Customers order on a touchscreen at the front of the counter, and it needs a stand. The screen is 330 wide, 228 high and 22 thick, weighs 1.25 kg and has M4 threads on a 75 mm square.

Take as datum the counter's surface at the stand's front middle, y to the rear, z up. The screen leans back at 45 degrees. The middle of its mounting square, on the screen's back, is at y = 40, z = 144, and the screen's upper edge is 114 mm farther up the slope. M5 nuts sit under the counter at x = -70 and 70, y = 136. A 12 mm lead hole at x = 112, y = 150 must stay free.

People lean on the screen; allow 100 N square to it at the upper edge, without lasting bend. It is wiped with wet cloths. Quantity: 100 a year.

One strip of 3 mm DC01 does it all: a sole, an upright and a 45 degree slope. It is laser-cut, bent at the top to 6 mm outside radius, rolled at the foot to 27, and powder-coated. There is no weld.

The upper-edge push sets thickness and width. Its lever to the foot's bend is 0.707 x (121 + 225) = 245 mm, so 100 N gives 24.5 N m. A strip 198 wide and 3 thick has a section modulus of 297 mm3, which makes 82 MPa. In 2 mm sheet it would be 185 MPa, too near yield for DC01.

At 198 mm the strip also stays 7 mm clear of the lead hole. The sole runs 150 mm back, just past its two screws. The slope is 130 long, enough for the 75 mm square of holes, centred 57 mm up from the bend. Cut edges are broken 0.3 mm for hands.

The part in build123d (millimetres):

```python
"""Tablet stand."""

from math import acos, cos, pi, radians, sin, tan
from build123d import *

TOP_T = 3
EDGE_BREAK, PLAIN_HOLE = 0.3, 40  # cut edges that a hand meets are broken, a sheet's on both sides; round holes under that size stay square for screws, bushes and clinch nuts
TABLET_TILT = 45
TABLET_RISE, TABLET_SLOPE, TABLET_STAND_W, TABLET_SOLE, VESA = 104, 130, 198, 150, 75
TABLET_MID = 57  # along the slope, from the bend
TABLET_SCREWS = [(-70, 136), (70, 136)]
CLEAR = {2: 2.4, 2.5: 2.9, 3: 3.4, 4: 4.5, 5: 5.5, 6: 6.6, 8: 9}
CUT = Mode.SUBTRACT
WAY = {"x": Vector(1, 0, 0), "y": Vector(0, 1, 0), "z": Vector(0, 0, 1)}
O = (0, 0)


def plane(axis, at):
    return {"x": Plane.YZ.offset(at), "y": Plane.XZ.offset(-at), "z": Plane.XY.offset(at)}[axis]


def polar(r, angle, centre=O):
    return centre[0] + r * cos(radians(angle)), centre[1] + r * sin(radians(angle))


def discs(d, points=(O,)):
    with BuildSketch() as s:
        with Locations(*points):
            Circle(d / 2)
    return s.sketch


def path(points):
    """Edges along (u, v) or (u, v, corner radius)."""
    corners, edges = [Vector(p[0], p[1]) for p in points], []
    last = corners[0]
    for before, here, after, p in zip(corners, corners[1:], corners[2:], points[1:]):
        back, on, r = (before - here).normalized(), (after - here).normalized(), p[2] if len(p) > 2 else 0
        half = acos(back.dot(on)) / 2
        start, end = here + back * r / tan(half), here + on * r / tan(half)
        if (start - last).length > 1e-6:
            edges.append(Edge.make_line(last, start))
        if r:
            edges.append(Edge.make_three_point_arc(start, here + (back + on).normalized() * (r / sin(half) - r), end))
        last = end
    return edges + [Edge.make_line(last, corners[-1])]


def face(edges):
    with BuildSketch() as s:
        make_face(edges)
    return s.sketch


def strip(points, t):
    """The section of a bent sheet that lies to the left of the line through points."""
    ways = [(Vector(*b[:2]) - Vector(*a[:2])).normalized() for a, b in zip(points, points[1:])]
    other = []
    for p, a, b in zip(points, [ways[0], *ways], [*ways, ways[-1]]):
        q = Vector(*p[:2]) + WAY["z"].cross(a + b) * t / (1 + a.dot(b))
        other.append((q.X, q.Y, *([p[2] - t if a.cross(b).Z > 0 else p[2] + t] if len(p) > 2 else [])))
    return face([*path(points), *path([points[-1], other[-1]]), *path(other[::-1]), *path([other[0], points[0]])])


def slab(axis, sketch, a, b, mode=Mode.ADD):
    """Extrudes a sketch from a to b along the axis."""
    return extrude(plane(axis, min(a, b)) * sketch, amount=abs(b - a), dir=WAY[axis], mode=mode)


def rod(axis, d, a, b, points=(O,), mode=Mode.ADD):
    return slab(axis, discs(d, points), a, b, mode)


def holes(axis, d, a, b, points=(O,)):
    return rod(axis, d, a, b, points, CUT)


def break_edges(sheet, t, size):
    """Chamfers the edges where the cut faces of a sheet meet its two skins; size 0 leaves it as the laser cuts it."""
    if size:
        narrow = lambda f: 2 * f.area < t * sum(e.length for e in f.edges())
        cut, skin = [{e for f in sheet.faces() if narrow(f) == kind for e in f.edges()} for kind in (True, False)]
        chamfer([e for e in sheet.edges() if e in cut and e in skin and not (e.is_closed and e.length < pi * PLAIN_HOLE)], size)


TABLET_BACK = Pos(0, *polar(TABLET_MID, TABLET_TILT, (0, TABLET_RISE))) * Rot(X=TABLET_TILT)
edge = EDGE_BREAK

with BuildPart() as p:
    line = [polar(TABLET_SLOPE, TABLET_TILT, (0, TABLET_RISE)), (0, TABLET_RISE, 6), (0, 0, 27), (TABLET_SOLE, 0)]
    slab("x", strip(line, TOP_T), -TABLET_STAND_W / 2, TABLET_STAND_W / 2)
    holes("z", CLEAR[5], 0, TOP_T, TABLET_SCREWS)
    with Locations(TABLET_BACK):
        with GridLocations(VESA, VESA, 2, 2):  # VESA 75
            Cylinder(CLEAR[4] / 2, 4 * TOP_T, mode=CUT)
    break_edges(p.part, TOP_T, edge)

result = p.part
```
